A drone's folding arm is locked straight by a part that a gloved hand tightens, and which must hold the joint's two butt faces together against 55 N m of bending. Measured from those faces, the inboard half has an M45 × 1.5 male thread from 12 to 21.35 mm, then an O-ring of 2 mm cord in a 42 mm groove up to 24 mm, and a flange at 26 mm; the outboard half is a 43 mm barrel that ends at 19 mm in a 45° cone down to a 40 mm tube. Released, the part must slide outward along the tube until it is clear of the fold, with 132 mm of travel available and a hose that comes within 36 mm of the axis underneath; it works greased, in grit and spray, and 2,400 are made a year.

Pulling evenly all round the joint calls for a union nut. It is 50 mm long, turned from a fluted 6061 extrusion, so the 14 grip flutes cost no milling. Thread and cone are cut in one chucking and share an axis.

The tail narrows from 43.4 to 40.6 mm on a 45° cone that hooks behind the barrel, and then rides on the tube. The thread engages over 8.5 mm, so it releases in under six turns. The 45.4 mm mouth squeezes the O-ring to 1.7 mm, or 15%, which adds drag against loosening.

The thinnest wall between thread and cone is 2.5 mm, where a flute passes over the thread's relief. Taken as a plain tube of 50.4 by 45.4 mm, that section sees 55 N m / 4,290 mm³, about 13 MPa.

CAD program (CadQuery, mm):

```python
"""Lock sleeve. A union nut: screwed onto the inner half, it draws the butt faces together and takes the thrust's moment in tension."""

import math

import cadquery as cq

LEAD_IN = 0.5
BARREL_D = 43
LOCK_CONE_X = 19
LOCK_THREAD_D = 45
SLEEVE_L = 50
SLEEVE_D = 54
SLEEVE_BAND_D = 50
SLEEVE_BAND = 5
SLEEVE_FLUTES, FLUTE_FLOOR_R, FLUTE_W = 14, 25.2, (3.6, 6.4)
SLEEVE_MOUTH_D, SLEEVE_BORE, SLEEVE_TAIL_D, SLEEVE_THREAD, SLEEVE_RELIEF = 45.4, 43.4, 40.6, (-20.5, -11), 3.15


def turned(profile):
    """Revolves (diameter, station) points about the Z axis."""
    return cq.Workplane("XZ").polyline([(d / 2, s) for d, s in profile]).close().revolve(360, (0, 0, 0), (0, 1, 0))


def lock_cone(d):
    """The point at this diameter on the 45 degree cone by which the sleeve pulls the outer half."""
    return d, LOCK_CONE_X + (BARREL_D - d) / 2


def sleeve_section():
    """The corners of the extruded, fluted bar that the sleeve is turned from."""
    crest, (floor_w, crest_w) = SLEEVE_D / 2 + 0.6, FLUTE_W
    flute = [(crest, -crest_w / 2), (FLUTE_FLOOR_R, -floor_w / 2), (FLUTE_FLOOR_R, floor_w / 2), (crest, crest_w / 2)]
    angles = [2 * math.pi * k / SLEEVE_FLUTES for k in range(SLEEVE_FLUTES)]
    return [(x * math.cos(a) - y * math.sin(a), x * math.sin(a) + y * math.cos(a)) for a in angles for x, y in flute]


def sleeve_outside():
    end, rise = SLEEVE_L / 2, (SLEEVE_D - SLEEVE_BAND_D) / 2
    half = [(SLEEVE_BAND_D - 2 * LEAD_IN, end), (SLEEVE_BAND_D, end - LEAD_IN), (SLEEVE_BAND_D, end - SLEEVE_BAND + rise), (SLEEVE_D, end - SLEEVE_BAND)]
    return [*half, *((d, -z) for d, z in reversed(half))]


def sleeve_mouth(d):
    """The lead-in, the O-ring's seat, and the thread's chamfer down to this diameter."""
    mouth, start = -SLEEVE_L / 2, SLEEVE_THREAD[0]
    return [(SLEEVE_MOUTH_D + 2 * LEAD_IN, mouth), (SLEEVE_MOUTH_D, mouth + LEAD_IN), (SLEEVE_MOUTH_D, start), (d, start + (SLEEVE_MOUTH_D - d) / 2)]


def sleeve_tail():
    """The cone that hooks behind the outer half, and the bore that rides on the tube."""
    return [lock_cone(SLEEVE_BORE), lock_cone(SLEEVE_TAIL_D), (SLEEVE_TAIL_D, SLEEVE_L / 2)]


def sleeve_inside():
    end = SLEEVE_THREAD[1]
    return [*sleeve_mouth(LOCK_THREAD_D), (LOCK_THREAD_D, end), (SLEEVE_MOUTH_D, end), (SLEEVE_MOUTH_D, end + SLEEVE_RELIEF), (SLEEVE_BORE, end + SLEEVE_RELIEF), *sleeve_tail()]


sleeve = (
    cq.Workplane("XY")
    .polyline(sleeve_section())
    .close()
    .extrude(SLEEVE_L / 2, both=True)
    .intersect(turned(sleeve_outside() + sleeve_inside()))
)

result = sleeve
```
